This shaft carries a robot's track sprocket outside the hull and takes its torque from a reducer inside. Distances run outward from the hull's outer face.

- Reducer: hollow output, 40 mm bore with one 12 mm keyway, from −98 to −14.
- Two taper roller bearings, 45 mm bore, fill 4 to 25 and 43 to 64, set back to back. Their play must be adjustable from the inner end.
- Seal: its lips run on 60 mm diameter, between 67 and 75.
- Sprocket: 40 mm bore with two opposite 12 mm keyways, hub from 78 to 114. It must come off from outside. An M16 lock nut holds it through a washer, 50 mm across with a 17 mm bore, from 114 to 122.
- Nothing may pass the track's edge at 171.

Peak torque is 324 N m, in both directions. Track pull and tension load the sprocket with 3.6 kN at 96. Grit and water reach the seal. Make 400 a year.

Torque, a seal running in grit and two bearing seats call for a hard, tough shaft: 42CrMo4, turned, keyways milled, hardened, then ground on the bearing and seal seats.

Diameters step up from the inner end: 40 mm in the reducer, an M45 × 1.5 thread for the bearing nut, 45 mm for both bearings, then 60 mm. That 60 mm collar is both the outer bearing's shoulder and the seal's track. It ends at 78, where the sprocket seats. A grinding wheel cannot finish a sharp corner at the collar's inner end, at 64, and the outer bearing would not seat on the collar. So its seat ends in an undercut, 2.5 mm wide and 0.3 mm deep, with a 0.8 mm radius that clears the bearing's own 1.5 mm corner. The 44.4 mm left there is still thicker than the 40 mm ends.

At 324 N m the 40 mm section sees 26 MPa in torsion. The keys decide more. The reducer's 63 mm key bears at 106 MPa. The short hub only takes 32 mm keys, so there are two. One alone would see 270 MPa; two never share evenly and count as one and a half, so they see 180.

An M16 end thread clamps the sprocket. The shaft ends at 143, inside the track's edge.

The part in OpenSCAD (millimetres):

```openscad
// Drive shaft.

$fn = 96;

HULL_HALF = 232;
TRACK_X = 328;
SPROCKET_HUB = 36;
SPROCKET_BORE = 40;
OUTREACH = TRACK_X - HULL_HALF;
TAPER_BORE = 45;  // bore
TAPER_T = 20.75;  // width in all, back to back
SHAFT_D = SPROCKET_BORE - 0.05;
CONE_SEAT = TAPER_BORE + 0.025;
CUP_SEATS = [25, 43];  // the backs of the two cups, from the hull's outer face
SHAFT_COLLAR = OUTREACH - SPROCKET_HUB / 2;
SEAL_SEAT = 60;
SHAFT_END = SHAFT_COLLAR + SPROCKET_HUB + 29;
// lets the grinding wheel run out at the outer bearing's shoulder
UNDERCUT = 2.5;
UNDERCUT_DEPTH = 0.3;
UNDERCUT_R = 0.8;
// middle and length; two keys in the sprocket, as its hub is short
REDUCER_KEY = [-52, 63];
SPROCKET_KEY = [OUTREACH - 0.5, 32];
eps = 0.1;

function unit(v) = v / norm(v);

// Half section for a revolve about Z, from [diameter, z] or [diameter, z, chamfer].
function half(points) =
    let (n = len(points), plain = [for (p = points) [p[0] / 2, p[1]]])
    [for (k = [0 : n - 1])
        each len(points[k]) > 2
            ? [for (i = [k - 1, k + 1])
                plain[k] + unit(plain[(i + n) % n] - plain[k]) * points[k][2]]
            : [plain[k]]];

// DIN 6885 keyway on the X side s of a shaft along Z.
module key_seat(d, z, width, length, depth, s = 1) {
    rotate([0, 0, s > 0 ? 0 : 180])
        translate([d / 2 - depth, 0, z])
            rotate([0, 90, 0])
                linear_extrude(depth + eps)
                    hull()
                        for (x = [-1, 1] * (length - width) / 2)
                            translate([x, 0]) circle(d = width);
}

nut = CUP_SEATS[0] - TAPER_T;
collar = CUP_SEATS[1] + TAPER_T;
end = SHAFT_COLLAR + SPROCKET_HUB - 1;
root = CONE_SEAT - 2 * UNDERCUT_DEPTH;

difference() {
    rotate_extrude()
        polygon(half([
            [0, -90],
            [SHAFT_D, -90, 1],
            [SHAFT_D, -10],
            [TAPER_BORE, -10, 1.2],
            [TAPER_BORE, nut - 1],
            [42.5, nut - 1],
            [42.5, nut + 3],
            [CONE_SEAT, nut + 3, 0.5],
            [CONE_SEAT, collar - UNDERCUT],
            [root, collar - UNDERCUT + 1.1],
            // fillet at the shoulder
            for (a = [180 : -7.5 : 90])
                [root + 2 * UNDERCUT_R * (1 + cos(a)), collar - UNDERCUT_R * (1 - sin(a))],
            [SEAL_SEAT, collar],
            [SEAL_SEAT, SHAFT_COLLAR, 1.5],
            [SHAFT_D, SHAFT_COLLAR],
            [SHAFT_D, end, 1],
            [16.8, end],
            [16.8, end + 3],
            [13, end + 3],
            [13, end + 7],
            [16, end + 7, 1.2],
            [16, SHAFT_END, 1.5],
            [0, SHAFT_END]
        ]));

    key_seat(SPROCKET_BORE, REDUCER_KEY[0], 12, REDUCER_KEY[1], 5);
    for (s = [1, -1])
        key_seat(SPROCKET_BORE, SPROCKET_KEY[0], 12, SPROCKET_KEY[1], 5, s);
}
```
